Two gears of a servo turn on one fixed pin. Please design the pin.

From the deck's face upwards: the foot stands in a brass seat with a 1.99 mm bore, from -2.4, where the hole is closed, to 0.15. The first gear runs from 0.2 to 3.2 and the other from 3.25 to 10.3, both with bores of 2.00 to 2.02 mm. The head enters a brass bush with a 2 mm bore, from 10.35 to a closed end at 12.55.

At stall the upper gear pushes sideways with about 450 N. The lower gear turns at up to 3,500 rpm, in grease. To change that gear, a user must be able to pull the pin out by hand once the cover is off.

The pin is a plain rod of 1.98 mm. That is a push fit in the 1.99 mm seat, so it can be drawn by hand, and it leaves at least 0.02 mm for the gears to run.

Strength decides the material. If the upper gear bears at the two ends of its bore, half of the 450 N lies 3.1 mm above the seat. The bending moment there is about 490 N·mm, and 32 × 490 / (π × 1.98³) gives some 640 MPa. Mild steel would bend. Hardened 100Cr6 doesn't, and it also gives the gears a hard track. The pin is turned, hardened, ground and plated.

It is 14.7 mm long. It stands on the floor of the seat and ends 0.25 mm under the closed end of the bush, so it is shut in without any clip. Chamfers of 0.2 mm at both ends let it in either way up.

CAD program (CadQuery, mm):

```python
"""Centre pin, built upwards from its foot at z = 0, which stands 2.4 under the deck's face.

Heights named _Z count from the seam under the cover, 0.4 above the deck's face.
"""

import cadquery as cq

LEAD_IN = 0.2
WHEEL_3_W = 2.4
OUTPUT_W = 4.2
PIN_PLAY = 0.02
END_PLAY = 0.05
WHEEL_GAP = 0.25
PIN_BORE = 2  # the gears' bores at their smallest
PIN_D = PIN_BORE - PIN_PLAY
JOURNAL_L = 2  # the pin's head, above the upper gear
PIN_SEAT_L = 2.55
BUSH_PROUD = 0.15
SEAM_GAP = 0.4
DECK_Z = -SEAM_GAP
GEAR_1_Z = DECK_Z + BUSH_PROUD + END_PLAY
PINION_1_L = 3
OUTPUT_Z = GEAR_1_Z + PINION_1_L + WHEEL_GAP
BELL_Z = OUTPUT_Z + OUTPUT_W
WHEEL_3_Z = BELL_Z + WHEEL_GAP
GEARS_TOP_Z = WHEEL_3_Z + WHEEL_3_W
CENTRE_PIN_Z = DECK_Z + BUSH_PROUD - PIN_SEAT_L
PIN_TOP_Z = GEARS_TOP_Z + JOURNAL_L
length = PIN_TOP_Z - CENTRE_PIN_Z

result = (
    cq.Workplane("XY")
    .circle(PIN_D / 2)
    .extrude(length)
    .edges("%CIRCLE")
    .chamfer(LEAD_IN)
)
```
